The nose and tail panels of a driverless parcel vehicle are each carried by two upright angle posts, and a part is needed to tie each pair together at the top and keep it square. The posts stand 580 mm high on the chassis with their facing sides 644 mm apart, and each of these sides is 30 mm wide. Someone leaning on a panel can push the top of a pair sideways with 300 N; the parts sit behind the skin in damp air, and 200 are needed a year.

The tie has to pass a bending moment into both posts, so a flat strip would not do. I use square S235 tube, 30 x 30 x 1.5 mm, which welds readily to the posts and is as wide as their facing sides.

If the posts' feet give no support against turning, each post brings 150 N x 580 mm = 87 N·m to the corner. The tube's section modulus is about 1.5 cm³, so the stress is about 58 MPa, a quarter of the yield.

The length is 644 mm with both ends sawn square. The bar then sets the distance between the posts in the welding fixture. It needs no holes or other work before welding, and one piece serves nose and tail. Bare S235 would rust in the damp air, so the ends are welded all round, which shuts the tube, and the bar is then painted together with the posts.

The part in CadQuery (millimetres):

```python
"""Hoop bar. It lies level between the posts, but is drawn standing: z runs along it from the middle of one end.
POST is the section of this tube, not of the angle posts; HOOP_X is half the distance between them."""

import cadquery as cq

POST = (30, 30, 1.5)
HOOP_X = 322


def box_section(section, length):
    w, h, wall = section
    outer = cq.Workplane("XY").rect(w, h).extrude(length).edges("|Z").fillet(2 * wall)
    inner = (
        cq.Workplane("XY")
        .rect(w - 2 * wall, h - 2 * wall)
        .extrude(length)
        .edges("|Z")
        .fillet(wall)
    )
    return outer.cut(inner)


section = POST
length = 2 * HOOP_X

result = box_section(section, length)
```
